A drone holds its height by a barometer on the underside of its circuit board, and the draught from four propellers disturbs the reading. This part shields the sensor but must let slow changes of pressure through. It sits in a square pocket, 3.6 mm inside and 1.4 mm deep. Measured from the pocket's floor, the sensor's face comes down to 2.25 mm. The board floats on soft mounts, so the part may press on it only lightly. It has to stay in the pocket while the board is fitted from above. Yearly need: 100,000.

Open-cell foam does both jobs: gusts are damped in its pores, while slow pressure changes pass. It is cut from sheet on a steel-rule die, as a plain block is all that is needed.

The block is 4 × 4 mm, 0.4 mm larger than the pocket, so it holds itself by its own squeeze and needs no glue that could clog the pores. It is 3 mm thick when free. The sensor presses it to 2.25 mm, a quarter of its height, which keeps it closed round the sensor as the board moves on its mounts, with little force on them. The corners are rounded to 0.5 mm.

The model, in build123d:

```python
"""Barometer foam."""

from build123d import *

FOAM = (4, 4, 3)


def foam_pad(width, length, thickness):
    """Drawn free."""
    with BuildPart() as foam:
        with BuildSketch():
            RectangleRounded(width, length, 0.5)
        extrude(amount=thickness)
    return foam.part


result = foam_pad(*FOAM)
```
